- Outward half of a toy robot's left arm, which a baby grips, chews and lifts the toy by.
- Datum: shoulder axis, and the arm's inner face beside the trunk.
- Inner half: meets this one on a plane 8.5 mm out from that face. The outline there is shared: a shoulder 40.2 mm across; a claw 40 across, centred 59 from the axis, with a 16.4 hole and a 74° mouth turned 30° up; between them an arm about 24 high that sags 11.
- The inner half's lip is 1.2 high and lies 1.37 in from the outline. On its end stands a ridge 0.7 wide and 0.6 high, which melts in welding.
- 90 N across the claw, or 5.3 N m at the shoulder.
- Once closed, the arm must never open, and this half must have no openings to its inside and no sharp edges.
- 100,000 a year.

An arm that goes into the mouth and must never open is best welded, so there are no screw holes. ABS welds well, is tough, and is moulded in its final colour.

The wall is 2.4 mm thick, because the joint has to fit into it: a rebate 1.4 mm deep leaves 1.25 mm of wall outside. The lip is 1.2 mm high, so 0.2 mm remains over it for melted plastic.

Everything narrows away from the seam, and the claw's hole and mouth run straight out along the same line. The half therefore leaves a simple two-part mould.

The claw stands 10.7 mm out from the seam, and its outer edge is rounded 1.3 mm. The arm's oval section flows from it into the shoulder, where the two shapes are blended with 1.5 mm. The shoulder is domed, with a shallow dish on its axis.

The part in FreeCAD (millimetres):

```python
"""Left arm outer."""

import math
import FreeCAD as App
import Part
from FreeCAD import Vector

WELDED_WALL = 2.4
DRAFT = 1.0
CORNER = 0.9
REBATE_H = 1.4
LAND = 1.25  # what a rebate leaves of the wall
BLEND = 1.5
ARM_SEAM, BULB_R, BULB_ARC, BULB_ARC_X = 8.5, 20.1, 13.2, 7
BULB_DIMPLE_R, BULB_DIMPLE_X = 18, 17.6
ARM_L, ARM_SAG = 59, 11
ARM_ROWS = [(0.2, 12, 8.4), (0.34, 12, 8.9), (0.48, 11.8, 9.3), (0.62, 11.3, 9.4), (0.76, 10.6, 9.3)]  # way along, half height, depth
CLAW_R, CLAW_HOLE_R, CLAW_JAW, CLAW_TURN, CLAW_EDGE = 20, 8.2, 74, 30, 1.3
CLAW_DEPTH = 10.7


def sin(angle):
    return math.sin(math.radians(angle))


def cos(angle):
    return math.cos(math.radians(angle))


def line(start, end):
    return Part.LineSegment(start, end).toShape()


def arc(centre, radius, start, end):
    """The shorter arc about a centre from start to end."""
    middle = centre + ((start - centre) + (end - centre)).normalize() * radius
    return Part.Arc(start, middle, end).toShape()


def arm_section(along, high, deep, inset):
    """The arm's oval section on its bent centre line."""
    radius = (ARM_L ** 2 / 4 + ARM_SAG ** 2) / (2 * ARM_SAG)
    angle = math.degrees(math.asin(ARM_L / 2 / radius)) * (2 * along - 1)
    centre = Vector(ARM_SEAM - 0.1 * deep, -ARM_L / 2 - radius * sin(angle), radius * (1 - cos(angle)) - ARM_SAG)
    major = centre + Vector(0, -sin(angle), -cos(angle)) * (high - inset)
    minor = centre + Vector(1.1 * deep - inset, 0, 0)
    return Part.Wire([Part.Ellipse(major, minor, centre).toShape()])


def claw_outline(inset, height):
    """The open ring of the claw at a height over the seam, its corners rounded and its sides drafted."""
    drawn = height * math.tan(math.radians(DRAFT))
    outer = CLAW_R - inset - drawn
    hole = CLAW_HOLE_R + inset + drawn
    jaw = inset + drawn
    corner = 2 - inset / 3 - drawn

    along = Vector(cos(CLAW_JAW / 2), sin(CLAW_JAW / 2), 0)
    across = Vector(-sin(CLAW_JAW / 2), cos(CLAW_JAW / 2), 0)
    offset = jaw + corner
    tip = along * math.sqrt((outer - corner) ** 2 - offset ** 2) + across * offset
    root = along * math.sqrt((hole + corner) ** 2 - offset ** 2) + across * offset
    tip_rim, tip_jaw = tip * (outer / (outer - corner)), tip - across * corner
    root_rim, root_jaw = root * (hole / (hole + corner)), root - across * corner

    def flip(p):
        return Vector(p.x, -p.y, p.z)

    wire = Part.Wire([
        Part.Arc(tip_rim, Vector(-outer, 0, 0), flip(tip_rim)).toShape(),
        arc(flip(tip), corner, flip(tip_rim), flip(tip_jaw)),
        line(flip(tip_jaw), flip(root_jaw)),
        arc(flip(root), corner, flip(root_jaw), flip(root_rim)),
        Part.Arc(flip(root_rim), Vector(-hole, 0, 0), root_rim).toShape(),
        arc(root, corner, root_rim, root_jaw),
        line(root_jaw, tip_jaw),
        arc(tip, corner, tip_jaw, tip_rim),
    ])
    return wire.translated(Vector(0, 0, height))


def claw_body(inset):
    depth = CLAW_DEPTH - inset
    claw = Part.makeLoft([claw_outline(inset, 0), claw_outline(inset, depth)], True, True)
    top = [e for e in claw.Edges if e.BoundBox.ZMin > depth - 0.01]
    claw = claw.makeFillet(CORNER if inset else CLAW_EDGE, top)
    turn = App.Rotation(
        Vector(0, -cos(CLAW_TURN), sin(CLAW_TURN)),
        Vector(0, -sin(CLAW_TURN), -cos(CLAW_TURN)),
        Vector(1, 0, 0),
        "ZXY",
    )
    return claw.transformed(App.Placement(Vector(ARM_SEAM, -ARM_L, 0), turn).toMatrix())


def bulb_body(inset):
    """The shoulder dome with a dimple in its end, turned about X."""
    dome_r, dimple_r, corner = BULB_ARC - inset, BULB_DIMPLE_R + inset, 3 - inset
    dome = Vector(BULB_ARC_X, BULB_R - math.sqrt(BULB_ARC ** 2 - (ARM_SEAM - BULB_ARC_X) ** 2), 0)
    dimple = Vector(BULB_DIMPLE_X + BULB_DIMPLE_R, 0, 0)

    # centre of the rounding between dome and dimple
    gap = dimple - dome
    length = gap.Length
    reach = (length ** 2 + (dome_r - corner) ** 2 - (dimple_r + corner) ** 2) / (2 * length)
    rise = math.sqrt((dome_r - corner) ** 2 - reach ** 2)
    lip = dome + gap * (reach / length) + Vector(-gap.y, gap.x, 0) * (rise / length)

    on_dome = dome + (lip - dome) * (dome_r / (dome_r - corner))
    on_dimple = dimple + (lip - dimple) * (dimple_r / (dimple_r + corner))
    base = Vector(ARM_SEAM, 0, 0)
    pole = Vector(dimple.x - dimple_r, 0, 0)
    rim = Vector(ARM_SEAM, dome.y + math.sqrt(dome_r ** 2 - (ARM_SEAM - BULB_ARC_X) ** 2), 0)
    profile = Part.Wire([
        line(base, pole),
        arc(dimple, dimple_r, pole, on_dimple),
        arc(lip, corner, on_dimple, on_dome),
        arc(dome, dome_r, on_dome, rim),
        line(rim, base),
    ])
    return Part.Face(profile).revolve(Vector(0, 0, 0), Vector(1, 0, 0), 360)


def arm_body(inset):
    """Half of the left arm: shoulder bulb, bent arm and claw."""
    sections = [arm_section(along, high, deep, inset) for along, high, deep in ARM_ROWS]
    arm = Part.makeLoft(sections, True, False, False, 8)
    arm = arm.common(Part.makeBox(ARM_L, 2 * ARM_L, 2 * ARM_L, Vector(ARM_SEAM, -1.5 * ARM_L, -ARM_L)))
    arm = arm.fuse(claw_body(inset)).removeSplitter()
    body = arm.fuse(bulb_body(inset)).removeSplitter()
    if not inset:
        # where the arm runs into the bulb
        joint = [
            e for e in body.Edges
            if e.CenterOfMass.x > ARM_SEAM + 1 and -BULB_R < e.CenterOfMass.y < -1
        ]
        body = body.makeFillet(BLEND, joint)
    return body


def half_shell():
    """One half of a hollow body, with the rebate for a lip."""
    shell = arm_body(0).cut(arm_body(WELDED_WALL))
    outline = [f for f in arm_body(LAND).Faces if abs(f.CenterOfMass.x - ARM_SEAM) < 1e-4]
    for face in outline:
        shell = shell.cut(face.extrude(Vector(REBATE_H, 0, 0)))
    return shell


result = half_shell()
Part.show(result)
```
